The second link of a palletizing arm hangs under its elbow from a round housing, whose shell is wanted here. A square tube, 120 × 120 mm, and four ribs 8 mm thick are welded to its outside and bring about 1.0 kNm of bending. Inside, a round deck 20 mm thick carries the joint; its underside is 26 mm above the tube's centre line. The fixed upper housing, 230 outside and 210 inside, ends 82 mm above that line. A rubber seal is pressed 10 mm into the shell's upper end and its lip runs on the upper housing across a 12 mm gap; a cap is pushed 15 mm into the lower end. The hall is dusty. We build 120 a year.

This is mild steel tube, 230 mm outside with a 10 mm wall. That is no stock size: the nearest are 219.1 and 244.5 mm outside, so the shell is sawn from 244.5 × 25 mm tube and turned outside and inside. It has the same diameters as the upper housing, so the lip of a seal pressed into its bore meets the upper housing's rim, and the elbow looks like one body.

The wall has to take the flat sides of a square tube, which push and pull with about 1,000/0.12 = 8.3 kN over its height. A thin shell would dent between the welds and let the link sag; 10 mm keeps it round.

The length is 135 mm, set from the link's centre line: 70 mm up, which leaves the 12 mm gap, and 65 mm down. The 120 mm tube then has 10 mm of shell above it and 5 below for the welds. The deck's top ends 24 mm below the rim, clear of the seal. Seal and cap grip the turned bore. A bore left as rolled could be 2 mm off in diameter, and the seal would fall out or not go in.

The part in build123d (millimetres):

```python
"""Lower drum. Its lower end is at z = 0, and the square tube's centre line at z = 65."""

from build123d import *

DRUM_D = 230
DRUM_T = 10
LOWER_H = 135


def rounds(d, z0, z1, points=((0, 0),), mode=Mode.ADD, plane=Plane.XY):
    with Locations(*[plane.location * Pos(x, y, (z0 + z1) / 2) for x, y in points]):
        Cylinder(d / 2, abs(z1 - z0), mode=mode)


def holes(d, z0, z1, points=((0, 0),), plane=Plane.XY):
    rounds(d, z0, z1, points, Mode.SUBTRACT, plane)


d = DRUM_D
wall = DRUM_T
height = LOWER_H

with BuildPart() as tube:
    rounds(d, 0, height)
    holes(d - 2 * wall, 0, height)

result = tube.part
```
